When somebody leans on a cabinet's fully open door, the lower hinge bracket tries to twist off the front frame. The frame there is stainless sheet only 1 mm thick. This piece backs it up and takes the bracket's screws.

Datum: x from the hinge axis toward the middle of the cabinet, z down from the deck's underside, y rearward from the frame sheet's rear face, in mm.

- Two M5 screws at x = -8 and 22, z = 17, reach 7.8 behind the sheet. Nobody can hold a nut there after assembly.
- The bracket covers x -18 to 32 and ends at z = 60.
- Room behind the sheet: x -18 to 36. A return of the frame stands at y = 18, x -18 to -4.
- A steel gusset behind it, starting at y = 6, leads the load into deck and side wall.
- Load: 73 Nm about the vertical axis, plus a 12 kg door.
- Damp; welded in place. 1,500 a year.

73 Nm prises the bracket about its outer edge, 40 mm from the far screw, so that screw pulls with about 1.8 kN. One millimetre of sheet holds hardly more than one turn of M5 thread. A plate 6 mm thick gives 1.2 diameters of thread and fits within the screws' reach.

Thickness also follows from bending. If the whole moment crossed the plate at a screw hole, the section would be 55 x 6 mm, and 73 Nm / 330 mm³ = 221 MPa. That is over the 190 MPa that 304 flat bar is sure to have, so the plate alone would begin to yield at its faces. It would give way through its whole thickness only at 495 mm³ x 190 MPa = 94 Nm. At 5 mm it would be 319 MPa, and the plate would give way at 65 Nm. The gusset behind takes part of this.

The plate is 50 mm wide and 60 mm high. Its top meets the deck and its lower edge is level with the bracket's end, so the bracket is backed over that whole height.

Stainless 304 welds well to the frame. The piece is sawn from 50 x 6 mm flat bar, drilled, tapped and tumbled.

CAD program (FreeCAD, mm):

```python
"""Hinge plate. It takes the lower bracket's screws, and stands behind the stile with its top edge at the deck.

Here x runs from the hinge axis toward the middle of the cabinet, y down from the screws' height (17 below the deck's underside), and z rearward from the frame sheet's rear face.
"""

import FreeCAD as App
import Part
from FreeCAD import Vector

DECK = 365
PIVOT_X = -356
BRACKET_SCREWS = (-8, 22)
LOWER_SCREW_Z = 348
HINGE_PLATE, HINGE_PLATE_X = (50, 60, 6), -346.5  # behind the lower bracket, up to the deck

plate = Part.makeBox(
    *HINGE_PLATE,
    Vector(HINGE_PLATE_X - PIVOT_X - HINGE_PLATE[0] / 2, LOWER_SCREW_Z - DECK, 0),
)

screw_holes = [
    Part.makeCylinder(5 / 2, HINGE_PLATE[2], Vector(x, 0, 0))  # M5
    for x in BRACKET_SCREWS
]

result = plate.cut(screw_holes)
Part.show(result)
```
